The elbow of a 20 kg robot arm needs its housing, 300 a year. Datum: the elbow axis (y) at the forearm's centre plane; x forward, z up.

- Elbow reducer: seat at y = -88, 148 mm body, sixteen M8 on 166 mm. Its gear runs in grease.
- Elbow motor: face at y = 25, 95 mm pilot, four M8 on 130 mm.
- Forearm: bolts on at x = 276 with ten M8 and two 6 mm pins; its roll axis lies at z = 110.
- Roll motor: 60 mm square and 126 mm long, 70 mm under the roll axis, front at x = 270. It lies inside, kept dry, with its cables. Its belt must be changed from the +y side.
- Stops: the upper arm's 25 mm buffers, at y = -105 and 123 mm from the axis, act just beyond 75 degrees down and 100 up, counted from square to the upper arm.

Peak torque is 1,500 N m and top speed 134 degrees a second, with the payload's centre up to 1.39 m from the axis. Every kilogram loads the shoulder. IP54.

Weight and two separate inner rooms decide this part. It is sand-cast in A356-T6 with a core for each room: a greased one between reducer and elbow motor, and a dry one for roll motor and cables. The dry room's side walls are 7 mm, its top is 8 to 13 mm, and the greased room's outer wall is about 14 mm. Milling from four sides makes the seats.

The main body is 160 mm wide, which leaves room round the 60 mm motor. On the +y side a 118 x 92 mm window reaches the belt and the motor plate's screws. Its frame is 16 mm thick, to hold the cover's threads and restore some of the stiffness that the hole takes away.

Under the motor's peak torque alone, a buffer pushes with 1,500 / 0.123 = 12.2 kN. It meets ribs about 28 mm wide, which stand out to y = -116, past the buffer's centre, and run back into the ring round the reducer. The last rib also has a reamed 6 mm hole.

A run into a stop at full speed is worse. The 20 kg payload then moves at 1.39 x 2.34 = 3.25 m/s and brings 20 x 3.25² / 2 = 106 J. Even if the buffer gave its whole 20 mm length, that would add 5.3 kN on average, before the forearm's own mass is counted. The ribs are not proven for this blow: their strength must be worked out for the whole moving mass before the housing is made.

At the front, a round pin and a diamond pin place the forearm without fighting each other.

CAD program (FreeCAD, mm):

```python
"""Elbow housing. The origin lies on the roll axis (J4), 110 mm above the brief's datum on the elbow axis (J3): z here is the brief's z less 110."""

import FreeCAD as App
import Part
from FreeCAD import Vector
import math


class Holes:
    """Holes made from the side `way`, from a face at `at`. kind: drill, ream, tap, or sink (flat bottom)."""

    def __init__(self, way, at, spots, d, depth, kind="drill", through=False):
        self.way, self.at, self.spots = way, at, spots
        self.d, self.depth, self.kind, self.through = d, depth, kind, through

    def tools(self):
        sizes = [(self.d / 2, self.depth)]
        if self.kind == "tap" and not self.through:
            pitch = SCREW_PITCHES[self.d]
            sizes.append(((self.d - pitch) / 2, self.depth + 3 * pitch))
        out = WAYS[self.way]
        return [Part.makeCylinder(r, depth + 0.5, across(self.way, self.at, *spot) + out * 0.5, out * -1)
                for spot in self.spots for r, depth in sizes]


class Seat:
    """A round bore or face, cut from the side `way` between the levels top and floor. lead: chamfer at its mouth."""

    def __init__(self, way, spot, d, top, floor, lead=0):
        self.way, self.spot, self.d, self.top, self.floor, self.lead = way, spot, d, top, floor, lead

    def tools(self):
        r, depth, lead = self.d / 2, abs(self.top - self.floor), self.lead
        mouth = [(r, -lead), (r + lead, 0), (r + lead, 0.5)] if lead else [(r, 0.5)]
        return [turned([(0, -depth), (r, -depth), *mouth, (0, 0.5)], self.way, self.top, self.spot)]


class Flat:
    """A face or pocket with an outline of (a, b, radius) corners, cut down along an axis from the level top to floor."""

    def __init__(self, axis, corners, top, floor):
        self.axis, self.corners, self.top, self.floor = axis, corners, top, floor

    def tools(self):
        return [prism(self.axis, self.corners, self.floor, self.top + 1)]


def polar(radius, angle, centre=(0, 0)):
    return centre[0] + radius * math.cos(math.radians(angle)), centre[1] + radius * math.sin(math.radians(angle))


def circle_of(pcd, count, start=0, centre=(0, 0)):
    return [polar(pcd / 2, start + 360 * k / count, centre) for k in range(count)]


def mirrored(spots):
    return spots + [(-a, b) for a, b in spots[::-1]]


def collar_seat(holes):
    """The counterbore for a diamond pin's collar, in the last of a set of holes."""
    return Holes(holes.way, holes.at, holes.spots[-1:], holes.d + COLLAR_SEAT[0], COLLAR_SEAT[1], "sink")


def shifted(spots, centre):
    return [(centre[0] + a, centre[1] + b, *rest) for a, b, *rest in spots]


def swung(corners, angle, centre=(0, 0)):
    return [(*polar(math.hypot(a, b), math.degrees(math.atan2(b, a)) + angle, centre), *rest) for a, b, *rest in corners]


def oblong(a0, a1, b0, b1, radius=0):
    return [(a0, b0, radius), (a1, b0, radius), (a1, b1, radius), (a0, b1, radius)]


def square(size, radius=0, centre=(0, 0)):
    return shifted(oblong(-size / 2, size / 2, -size / 2, size / 2, radius), centre)


ELBOW_OFFSET = 110  # J3 to the forearm's axis
ZERO_PIN = 6  # one pin sets the zero of each axis: it goes through a reamed hole in one link into the next
J3 = (0, -ELBOW_OFFSET)  # in the frame of elbow and forearm, whose x is the J4 axis
STOCK = 3  # on the machined faces of castings
WIDE_PLAY = 0.05  # more play in a pilot that is too large for the boring head and is milled round
SCREW_PITCHES = {4: 0.7, 6: 1, 8: 1.25}
J3_MOTOR_PILOT, J3_MOTOR_PCD = 95, 130  # AC servo motor 110, 1.5 kW, 5 N m, up to 3500 rpm, 230 V
J3_REDUCER_BODY, J3_REDUCER_BACK, J3_REDUCER_SPOTS = 148, 18, circle_of(166, 16, 11.25)  # cycloidal reducer, 600 N m
CORD_CHAMFER = 2.75
PLUG_THREAD = 10
COLLAR_SEAT = (4, 2)
SMALL_CLIP_ARM = 24  # from its screw to the bundle's middle
ELBOW_RIBS, ELBOW_RIB_HALF = [(30, 146), (64, 146), (156, 138)], 16  # angle about J3 and outer end
J3_ZERO = (116, 141)  # radius of the zero pin, and its angle in the upper arm; it goes into the elbow's last rib with the forearm 75 degrees up
J3_SEAT = -88
ELBOW_HALF, ELBOW_FLAT, ELBOW_WALL, ELBOW_FRONT = 80, 54, 7, 276
ELBOW = [(-101, -211, 100), (84, -211, 90), (200, -130, 50), (ELBOW_FRONT + STOCK, -114, 0), (ELBOW_FRONT + STOCK, 69, 0), (76, 56, 50), (-101, -36, 70)]
ELBOW_CHAMFERS = [4, 16, 18, 0.5, 30, 22, 4]
ELBOW_ROOM = [(20, -110, 10), (110, -176, 10), (199, -122, 20), (251, -111, 8), (251, 54, 8), (78, 48, 40), (-20, -3, 10)]
ELBOW_ROOM_CHAMFERS = [1, 14, 16, 1, 27, 20, 1]
J3_BOSS, J3_MOTOR_Y, J3_MOTOR_BAY = 198, 25, oblong(-130, 66, -240, -44, 16)
J3_ROOM = [(0, J3_SEAT - 22, 0), (71, J3_SEAT - 22, 0), (71, -58, 3), (86, -52, 6), (86, 14, 8), (44, 14, 3), (44, J3_MOTOR_Y + 25, 0), (0, J3_MOTOR_Y + 25, 0)]
ELBOW_RIB_STARTS, ELBOW_RIB_Y = (80, 103), -116  # radii at which a rib starts in the ring round J3 and above it
ELBOW_THICK = 66  # the wall behind the first rib and round the window begins here
ELBOW_PADS, ELBOW_PAD_Z = (118, 212), 68
ELBOW_MOUTH = oblong(-55, 55, -106, 36, 8)
COVER = oblong(88, 242, -92, 36, 12)
COVER_Y = 82
COVER_WINDOW = oblong(106, 224, -74, 18, 12)
GROMMET_SPOT = (140, -8)
COVER_SPOTS = [(x, z) for z in (-83, 27) for x in (97, 165, 233)]
ROOT_TOP_SPOTS, ROOT_LOW_SPOTS = [(70, 30), (60, 44), (48, 56)], [(70, -60), (66, -78)]
ROOT_SPOTS, ROOT_DOWELS = mirrored(ROOT_TOP_SPOTS + ROOT_LOW_SPOTS), mirrored([(68, -10)])
ELBOW_J3_FACE = Seat("-Y", J3, J3_BOSS + 8, J3_SEAT - STOCK, J3_SEAT)
ELBOW_J3_BORE = Seat("-Y", J3, J3_REDUCER_BODY + WIDE_PLAY, J3_SEAT, J3_SEAT + J3_REDUCER_BACK + 2, CORD_CHAMFER)
ELBOW_MOTOR_FACE = Flat("Y", square(120, 10, J3), J3_MOTOR_Y + STOCK, J3_MOTOR_Y)
ELBOW_MOTOR_PILOT = Seat("+Y", J3, J3_MOTOR_PILOT, J3_MOTOR_Y, J3_MOTOR_Y - 6, CORD_CHAMFER)
ELBOW_COVER_FACE = Flat("Y", oblong(80, 250, -100, 44), COVER_Y + STOCK, COVER_Y)
ELBOW_FRONT_FACE = Flat("X", oblong(-90, 90, -124, 79), ELBOW_FRONT + STOCK, ELBOW_FRONT)
ELBOW_PAD_FACE = Flat("Z", oblong(96, 230, -56, 56), ELBOW_PAD_Z + STOCK + 2, ELBOW_PAD_Z)
ELBOW_J3_TAPS = Holes("-Y", J3_SEAT, shifted(J3_REDUCER_SPOTS, J3), 8, 17, "tap")
ELBOW_MOTOR_TAPS = Holes("+Y", J3_MOTOR_Y, circle_of(J3_MOTOR_PCD, 4, 45, J3), 8, 15, "tap")
ELBOW_COVER_TAPS = Holes("+Y", COVER_Y, COVER_SPOTS, 4, 9, "tap")
ELBOW_VENT_TAP = Holes("+Y", J3_MOTOR_Y + STOCK, [(-72, J3[1])], PLUG_THREAD, 14, "tap", True)  # lets the old grease out of J3
ELBOW_CLIP_TAP = Holes("+Y", ELBOW_HALF, [(30, GROMMET_SPOT[1] - SMALL_CLIP_ARM)], 6, 12, "tap")
ELBOW_ZERO_HOLE = Holes("-Y", ELBOW_RIB_Y, [polar(J3_ZERO[0], ELBOW_RIBS[-1][0], J3)], ZERO_PIN, 12, "ream")
ELBOW_ROOT_TAPS = Holes("+X", ELBOW_FRONT, ROOT_SPOTS, 8, 16, "tap")
ELBOW_DOWEL_HOLES = Holes("+X", ELBOW_FRONT, ROOT_DOWELS, 6, 11, "ream")
ELBOW_PAD_TAPS = Holes("+Z", ELBOW_PAD_Z, [(x, y) for x in ELBOW_PADS for y in (-33, 33)], 6, 9, "tap")  # for the user's valves and dress pack
WAYS = {"+X": Vector(1, 0, 0), "+Y": Vector(0, 1, 0), "-Y": Vector(0, -1, 0), "+Z": Vector(0, 0, 1)}


def across(axis, at, a, b):
    """The point (a, b) of the plane square to an axis, whose coordinates are the two others: (y, z), (x, z) or (x, y)."""
    return {"X": Vector(at, a, b), "Y": Vector(a, at, b), "Z": Vector(a, b, at)}[axis[-1]]


def inset_corners(corners, inset):
    """Corners, given anticlockwise, with every edge moved in by inset (one number, or one for the edge after each corner)."""
    insets = inset if isinstance(inset, list) else [inset] * len(corners)
    points = [Vector(a, b, 0) for a, b, _ in corners]
    ways = [(q - p).normalize() for p, q in zip(points, points[1:] + points[:1])]
    moved = []
    for k, (_, _, radius) in enumerate(corners):
        turn = ways[k - 1].cross(ways[k]).z
        point = points[k] + (ways[k] * insets[k - 1] - ways[k - 1] * insets[k]) * (1 / turn)
        moved.append((point.x, point.y, radius and max(radius - math.copysign(1, turn) * (insets[k - 1] + insets[k]) / 2, 1)))
    return moved


def contour(axis, at, corners, inset=0):
    """A polygon with rounded corners."""
    corners = inset_corners(corners, inset) if inset else corners
    points, bends, edges = [across(axis, at, a, b) for a, b, _ in corners], [], []
    for k, (point, (_, _, radius)) in enumerate(zip(points, corners)):
        if not radius:
            bends.append((point, None, point))
            continue
        back, on = (points[k - 1] - point).normalize(), (points[(k + 1) % len(points)] - point).normalize()
        half = back.getAngle(on) / 2
        leg = radius / math.tan(half)
        middle = point + (back + on).normalize() * (radius / math.sin(half) - radius)
        bends.append((point + back * leg, middle, point + on * leg))
    for (start, middle, end), following in zip(bends, bends[1:] + bends[:1]):
        if middle is not None:
            edges.append(Part.Arc(start, middle, end).toShape())
        if (end - following[0]).Length > 1e-6:
            edges.append(Part.LineSegment(end, following[0]).toShape())
    return Part.Wire(edges)


def drafted(axis, corners, levels):
    """Lofts an outline through (level, inset) pairs along an axis."""
    return Part.makeLoft([contour(axis, at, corners, inset) for at, inset in levels], True, True)


def prism(axis, corners, start, end):
    return Part.Face(contour(axis, start, corners)).extrude(across(axis, end - start, 0, 0))


def turned(profile, way, at, spot):
    """Revolves (radius, height) or (radius, height, fillet) points about the line through a spot that looks along `way`."""
    section = Part.Face(contour("Y", 0, [(*point, 0)[:3] for point in profile]))
    solid = section.revolve(Vector(0, 0, 0), Vector(0, 0, 1), 360)
    solid.Placement = App.Placement(across(way, at, *spot), App.Rotation(Vector(0, 0, 1), WAYS[way]))
    return solid


def both_ways(half, inset):
    """Levels for a block that is drafted to both sides of the parting."""
    return [(-half, inset), (0, 0), (half, inset)]


def chamfered_sides(half, flat, chamfers, draft=1.3):
    return [(-half, chamfers), (-flat, [min(draft, c) for c in chamfers]), (0, 0), (flat, [min(draft, c) for c in chamfers]), (half, chamfers)]


def elbow_body():
    body = drafted("Y", ELBOW, chamfered_sides(ELBOW_HALF, ELBOW_FLAT, ELBOW_CHAMFERS))
    body = body.cut(drafted("Y", J3_MOTOR_BAY, [(J3_MOTOR_Y + STOCK, 3), (J3_MOTOR_Y + STOCK + 3, 0), (ELBOW_HALF + 1, -2)]))
    solids = [Part.makeCone(J3_BOSS / 2 - 2, J3_BOSS / 2 - 3, STOCK - J3_SEAT - 70, across("Y", -70, *J3), WAYS["-Y"])]
    for angle, end in ELBOW_RIBS:
        root, crest = [swung(oblong(start, end, -ELBOW_RIB_HALF, ELBOW_RIB_HALF, 9), angle, J3) for start in ELBOW_RIB_STARTS]
        solids.append(drafted("Y", root, [(J3_SEAT + 1, 1.5), (0, 0), (J3_MOTOR_Y, 0.6)]))
        solids.append(drafted("Y", crest, [(ELBOW_RIB_Y, 5), (ELBOW_RIB_Y + 3, 2.2), (J3_SEAT + 1, 1.5)]))
    solids.append(drafted("Y", COVER, [(ELBOW_HALF - 8, -1), (COVER_Y + STOCK, 0)]))
    for x in ELBOW_PADS:
        solids.append(drafted("Y", oblong(x - 12, x + 12, 50, ELBOW_PAD_Z + STOCK + 1, 3), both_ways(46, 1.2)))
    for solid in solids:
        body = body.fuse(solid)
    return body.removeSplitter()


def elbow_room():
    """The dry chamber for the J4 motor and the harness."""
    room = drafted("Y", ELBOW_ROOM, chamfered_sides(ELBOW_HALF - ELBOW_WALL, ELBOW_FLAT - 3, ELBOW_ROOM_CHAMFERS, 1))
    for solid in (
        Part.makeCylinder(J3_BOSS / 2 - 4, 180, across("Y", -90, *J3), WAYS["+Y"]),
        drafted("Y", J3_MOTOR_BAY, [(J3_MOTOR_Y - ELBOW_WALL, -ELBOW_WALL - 2), (ELBOW_HALF, -ELBOW_WALL - 3)]),
        drafted("Y", COVER, [(ELBOW_THICK, -1), (COVER_Y, -2)]),
        turned([(0, ELBOW_THICK), (42, ELBOW_THICK, 3), (45, ELBOW_HALF), (0, ELBOW_HALF)], "-Y", 0, polar(135, ELBOW_RIBS[0][0], J3)),
    ):
        room = room.cut(solid)
    room = room.fuse(prism("X", ELBOW_MOUTH, 240, ELBOW_FRONT + STOCK + 1))
    room = room.fuse(prism("Y", COVER_WINDOW, ELBOW_FLAT, COVER_Y + STOCK + 1))
    return room.removeSplitter()


def elbow_coupling_room():
    room = turned(J3_ROOM, "+Y", 0, J3)
    for spot in ELBOW_MOTOR_TAPS.spots:
        room = room.cut(turned([(0, 2), (10, 2, 4), (12, J3_MOTOR_Y), (0, J3_MOTOR_Y)], "+Y", 0, spot))
    return room


elbow = elbow_body().cut(elbow_room()).cut(elbow_coupling_room())
for feature in (
    ELBOW_J3_FACE, ELBOW_J3_BORE, ELBOW_J3_TAPS, ELBOW_ZERO_HOLE,
    ELBOW_MOTOR_FACE, ELBOW_MOTOR_PILOT, ELBOW_MOTOR_TAPS, ELBOW_COVER_FACE, ELBOW_COVER_TAPS, ELBOW_VENT_TAP, ELBOW_CLIP_TAP,
    ELBOW_FRONT_FACE, ELBOW_ROOT_TAPS, ELBOW_DOWEL_HOLES, collar_seat(ELBOW_DOWEL_HOLES), ELBOW_PAD_FACE, ELBOW_PAD_TAPS,
):
    elbow = elbow.cut(feature.tools())

result = elbow.removeSplitter()
Part.show(result)
```
